Each of a toy quadcopter's four motors stands in a tubular pod, and this part shuts it in: it must go on by hand without tools, steady the can, let heat out and stay on against a pull of 0.27 N and everyday knocks. On the rotor's axis, with heights from the ground in mm, the pod ends at z 23, where it is 10.1 across with a bore of 8.7; the motor's 8 can reaches z 27.5 and its 2.6 nose z 28, and the propeller turns above z 29.6. One side of the pod has a port 2.5 wide, open at the rim, and the opposite side a barb 3.5 wide that stands out to radius 5.6 with its underside at z 19.3; 800,000 caps a year are needed.

With 800,000 to fit by hand, a snap beats a screw. I mould a cup in ABS, 10.2 mm across, with a loop hanging from one side. The loop's bar has an inner radius of 5.3 mm, so it springs 0.3 mm over the barb, and it drops 0.2 mm past it before the cap seats. Its two legs are 1 mm thick and flex together with the cup's wall. Opposite them, a tongue 2.3 mm wide and 1 mm deep enters the port and keeps the cap from turning.

Four small ribs inside squeeze the can by 0.09 mm. The roof starts at z 28, half a millimetre above the can, and has a 3.4 mm hole for the nose. It is 1.1 mm thick and so ends 0.5 mm below the propeller. Four slots let warm air out. They run up through the top, so a plain two-plate mould forms them.

The part in CadQuery (millimetres):

```python
"""Motor cap, as it sits on the pod: the rotor's axis stands at x = ARM_REACH, the barb is on its +x side, and z = 0 is the ground."""

import math
import cadquery as cq

ARM_REACH = 23.2  # from the origin, where the arm that carries the pod pivots, to the rotor's axis
DRAFT, PIN_DRAFT, SHUT_DRAFT = 1.0, 0.6, 3
CAP_R, LEDGE_Z, CAP_Z, CAP_BORE_R, CAP_HOLE_D = 5.1, 23, 29.1, 4.1, 3.4
SLOT_W, SLOT_Z = 2.1, 25.6  # the slots run out through the top, so that the mould needs no slides
PORT_W = 2
ROOF_GAP = 0.5
CRUSH_R, CRUSH = 0.3, 0.045  # ribs that give way as they grip
LOOP_W, LOOP_GAP, LOOP_R, LOOP_BOTTOM, LOOP_TOP = 6.7, 3.8, 6.4, 18.1, 24
LEG_X, LEG_T, BAR_R, BAR_Z = 4.9, 1, 5.3, 19.1
CAN_D = 8
MOTOR_L = 16
MOTOR_Z = 11.5


def rise(length, angle):
    return length * math.tan(math.radians(angle))


def turned(profile, x=0.0):
    """The solid of revolution of (radius, z) points about an upright axis at x."""
    return cq.Workplane("XZ", origin=(x, 0, 0)).polyline(profile).close().revolve(360, (0, 0), (0, 1))


def block(x0, x1, y0, y1, z0, z1, draft_x=PIN_DRAFT, draft_y=PIN_DRAFT):
    """A block with the given sides at z0, which draws in toward z1."""
    dx, dy = rise(abs(z1 - z0), draft_x), rise(abs(z1 - z0), draft_y)
    ends = ((x0, x1, y0, y1, z0), (x0 + dx, x1 - dx, y0 + dy, y1 - dy, z1))
    wires = [cq.Wire.makePolygon([(a, c, z), (b, c, z), (b, d, z), (a, d, z)], close=True) for a, b, c, d, z in ends]
    return cq.Workplane(obj=cq.Solid.makeLoft(wires, True))


def round_pod(steel, angles=(0, 90, 180, 270)):
    return cq.Workplane().newObject([steel.rotate((ARM_REACH, 0, 0), (ARM_REACH, 0, 1), angle).val() for angle in angles])


def cap_slots():
    inner = CAP_BORE_R - 0.1
    top = CAP_Z + 1
    return round_pod(
        block(ARM_REACH + 3, ARM_REACH + 6, -SLOT_W / 2, SLOT_W / 2, SLOT_Z, top, 0, -SHUT_DRAFT)
        .cut(turned([(0, SLOT_Z), (inner, SLOT_Z), (inner - rise(top - SLOT_Z, SHUT_DRAFT), top), (0, top)], ARM_REACH))
    )


def crush_ribs(root, tip):
    """Four ribs that grip the motor's can; their tips lead it in"""
    lead = math.copysign(0.8, tip - root)
    rib = turned([(0, root), (CRUSH_R, root), (CRUSH_R - 0.02, tip - lead), (0.05, tip), (0, tip)], ARM_REACH + CAN_D / 2 - CRUSH + CRUSH_R)
    return round_pod(rib, (45, 135, 225, 315))


inner, outer, roof = ARM_REACH + LEG_X, ARM_REACH + LEG_X + LEG_T, MOTOR_Z + MOTOR_L + ROOF_GAP

# Loop that snaps over the pod's barb: two legs on a bracket, and a bar that arches round the pod
bracket = (
    cq.Workplane("XZ")
    .polyline([(ARM_REACH, LEDGE_Z), (outer, LEDGE_Z), (outer, LOOP_TOP - 0.7), (inner - 0.2, LOOP_TOP), (ARM_REACH, LOOP_TOP)])
    .close()
    .extrude(LOOP_W / 2, both=True)
)
ends = [(outer - 0.07, side * (LOOP_GAP / 2 + 0.4)) for side in (1, -1)]
bar = (
    cq.Workplane("XY")
    .workplane(offset=LOOP_BOTTOM)
    .moveTo(*ends[0])
    .threePointArc((ARM_REACH + LOOP_R, 0), ends[1])
    .close()
    .extrude(BAR_Z - LOOP_BOTTOM)
)
cap = (
    block(inner, outer, -LOOP_W / 2, LOOP_W / 2, LEDGE_Z, LOOP_BOTTOM)
    .union(bracket)
    .union(bar)
    .cut(turned([(0, LOOP_BOTTOM), (BAR_R + 0.1, LOOP_BOTTOM), (BAR_R, LOOP_BOTTOM + 0.2), (BAR_R, BAR_Z), (0, BAR_Z)], ARM_REACH))
    .cut(block(ARM_REACH, ARM_REACH + 7, -LOOP_GAP / 2, LOOP_GAP / 2, BAR_Z, LOOP_TOP + 1, 0, -2.2 * DRAFT))
)

# Cap, with a tongue that stands in the pod's port and clocks it
tongue = block(
    ARM_REACH - 6, ARM_REACH, -PORT_W / 2 - 0.15, PORT_W / 2 + 0.15, LEDGE_Z, LEDGE_Z - 1, 0, 3 * SHUT_DRAFT
).intersect(
    turned([(CAP_BORE_R, LEDGE_Z), (CAP_BORE_R + 0.02, LEDGE_Z - 1), (CAP_R - 0.05, LEDGE_Z - 1), (CAP_R - 0.03, LEDGE_Z)], ARM_REACH)
)
cap = (
    cap.union(turned([(0, LEDGE_Z), (CAP_R, LEDGE_Z), (CAP_R - 0.07, CAP_Z - 0.2), (CAP_R - 0.25, CAP_Z), (0, CAP_Z)], ARM_REACH))
    .union(tongue)
    .cut(turned([(0, LEDGE_Z), (CAP_BORE_R, LEDGE_Z), (CAP_BORE_R - 0.06, roof), (CAP_HOLE_D / 2, roof), (CAP_HOLE_D / 2, CAP_Z), (0, CAP_Z)], ARM_REACH))
    .union(crush_ribs(roof, LEDGE_Z + 0.6))
    .cut(cap_slots())
)

result = cap
```
